The trolley pole of a model tram turns on a fixed mounting on the roof. This part is the mounting.

- Below: a flat board, 2 mm thick and 35 mm wide, with two 2.3 mm holes 6 mm before and behind the turning axis, and a 4.3 mm hole on the axis. The mounting is glued to it.
- Above: the turning piece, with a 5.1 mm bore, 3.4 mm high. Its round underside is 10.4 mm across, but arms at the same level reach 16 mm out and must pass over everything else.
- On top of it: a spring washer that needs exactly 0.6 mm of height, then a 9 mm cap washer, 0.8 mm thick, held by an M3 × 8 screw. The screw must tighten fully without squeezing the spring.
- Load: 3 N down on the pole's end, 184 mm from the axis. More would tip the car.
- 1,000 a year, for dry use.

The screw must clamp on something solid while the turning piece stays free. So a 5 mm stud rises 4.0 mm above its seat: 3.4 mm for the turning piece and 0.6 mm for the spring. The cap tightens on the stud's end.

Plate, seat, stud and pins are one zinc die casting. The tool is dear for 1,000 a year, but it saves joining five small pieces.

The plate is 14 × 18 mm and 1.5 mm thick. A boss lifts the seat to 2.9 mm, so the arms pass 1.4 mm above the plate. Two 2 mm pins locate it in the board.

A tapered cored hole leads the drill, and M3 is tapped right through. The screw reaches 7.2 mm below the cap and the casting is 6.9 mm high there, so its tip enters the board's middle hole.

With 3 N on the pole, the stud sees 3 × 184 / 10.7 = 52 MPa, which zinc carries.

The model, in CadQuery:

```python
"""Trolley base."""

import cadquery as cq

PLY = 2
DRAFT = 2
STUD_D = 5
STUD_SCREW = 3
WAVE_GAP = 0.6
PLANK_TOP = 160
PIVOT_Z = 169
BASE_SIZE = (14, 18)
BASE_H = 2.9
BASE_WALL = 1.5
BASE_PINS = 6
HEEL = 2.7
SWIVEL_BOSS = 10.4
SWIVEL_Z = PLANK_TOP + BASE_H
PIVOT_H = PIVOT_Z - SWIVEL_Z
STUD_TOP = BASE_H + PIVOT_H - HEEL + WAVE_GAP


def base_casting():
    outline = cq.Sketch().rect(*BASE_SIZE).vertices().fillet(3)
    plate = cq.Workplane("XY").placeSketch(outline).extrude(BASE_WALL, taper=DRAFT)
    boss_and_stud = (
        cq.Workplane("XZ")
        .polyline([
            (0, 0),
            (SWIVEL_BOSS / 2 + 0.5, 0),
            (SWIVEL_BOSS / 2, BASE_H),
            (STUD_D / 2, BASE_H),
            (STUD_D / 2 - 0.04, STUD_TOP),
            (0, STUD_TOP),
        ])
        .close()
        .revolve(360, (0, 0, 0), (0, 1, 0))
    )
    pins = (
        cq.Workplane("XY")
        .pushPoints([(0, -BASE_PINS), (0, BASE_PINS)])
        .circle(PLY / 2)
        .extrude(-PLY)
    )
    return (
        plate.union(boss_and_stud)
        .edges(cq.selectors.NearestToPointSelector((0, 0, BASE_WALL)))
        .fillet(0.5)
        .union(pins)
    )


result = base_casting().faces(">Z").workplane(origin=(0, 0, STUD_TOP)).hole(STUD_SCREW)
```
